A push link bends the middle joint of a robot finger by way of a crank on the left side of the moving link, and this part is that crank. Take the joint's axis as the origin, with y toward the finger's back and z toward its tip. The push link runs on a pin that screws in with an M6 × 0.5 thread at y 11.5, z −6.1.

The moving link is aluminium. Its flat side face offers two 3.01 mm dowels at y 9.8, z 13 and 21.5, which stand 3 mm proud, and an M2 thread between them at z 17.25. The pin carries up to 1.45 kN along the finger when it's straight, and 980 N when it's bent by 90°, then toward the back and 26° toward the tip. Forty are needed a year.

The bent finger is the hard case. Its 980 N pass 21.7 mm from the middle of the dowels and turn the plate with 21.3 N·m. Each dowel then takes 21.3 / 0.0085 = 2.5 kN, plus its share of the direct load. Screws alone would slip under that, so the dowels carry the load and one countersunk M2 only holds the plate on.

Beside the lower dowel the plate is about 7.4 mm wide, with a 3 mm hole in it. Bending reaches some 760 MPa there, too much for aluminium. I choose stainless 420, hardened, 3.04 mm thick, which also gives the fine M6 thread about six turns.

Round the pin the outline has a radius of 4.5 mm, and it tapers toward the upper dowel. The plate is laser-cut and drilled in a jig. After hardening, the dowel holes are ground to slip over the dowels with 0.01 mm of play.

The part in CadQuery (millimetres):

```python
"""Left crank plate. The joint's axis is at x = y = 0; x runs toward the finger's front (the brief's -y),
y toward its tip (the brief's z), and z outward from the link's side face."""

import math
import cadquery as cq

LINK_PIN_D = 3
GROUND_TIGHT = 0.01
KEY_SLIP = LINK_PIN_D + 2 * GROUND_TIGHT
CRANK_R = 4.5
CRANK_THREAD = 6
MIDDLE_CRANK = (11.5, -6.1)
CROSS_BACK = 6.5
HORN_TOP = 13
HORN_Z = (10.5, 24)
CRANK_T = 3.04
CRANK_SCREW, CRANK_DOWELS = (9.8, 17.25), [(9.8, 13), (9.8, 21.5)]
CLEAR = {1.6: 1.8, 2: 2.2, 2.5: 2.7, 3: 3.4, 5: 5.5}
SUNK_HEAD = {1.6: 3.6, 2: 4.5}  # countersinks
LEAD_IN = 0.3


def belt(*wheels):
    """The outline of a belt laid anticlockwise round circles (x, y, r)."""
    spans = []
    for (xa, ya, ra), (xb, yb, rb) in zip(wheels, wheels[1:] + wheels[:1]):
        dx, dy = xb - xa, yb - ya
        normal = math.atan2(dy, dx) - math.acos((ra - rb) / math.hypot(dx, dy))
        c, s = math.cos(normal), math.sin(normal)
        spans.append(((xa + ra * c, ya + ra * s), (xb + rb * c, yb + rb * s)))

    outline = cq.Workplane("XY").moveTo(*spans[0][0])
    for (_, arrive), (leave, _) in zip(spans, spans[1:] + spans[:1]):
        outline = outline.lineTo(*arrive).tangentArcPoint(leave, relative=False)
    return outline.close()


def crank_plan():
    return belt((*MIDDLE_CRANK, CRANK_R), (HORN_TOP - 2, HORN_Z[1] - 2, 2), (CROSS_BACK + 2.1, HORN_Z[1] - 2, 2), (CROSS_BACK + 5.1, 6, 5))


def make_right_crank_plate():
    return (
        crank_plan()
        .extrude(CRANK_T)
        .faces(">Z")
        .workplane(origin=(0, 0, 0))
        .pushPoints([MIDDLE_CRANK])
        .hole(CRANK_THREAD)  # M6 x 0.5
        .pushPoints(CRANK_DOWELS)
        .hole(KEY_SLIP)
        .faces("<Z")
        .edges(cq.selectors.RadiusNthSelector(0))
        .chamfer(LEAD_IN)
        .pushPoints([CRANK_SCREW])
        .cskHole(CLEAR[2], SUNK_HEAD[2], 90)
    )


result = make_right_crank_plate().mirror("YZ")
```
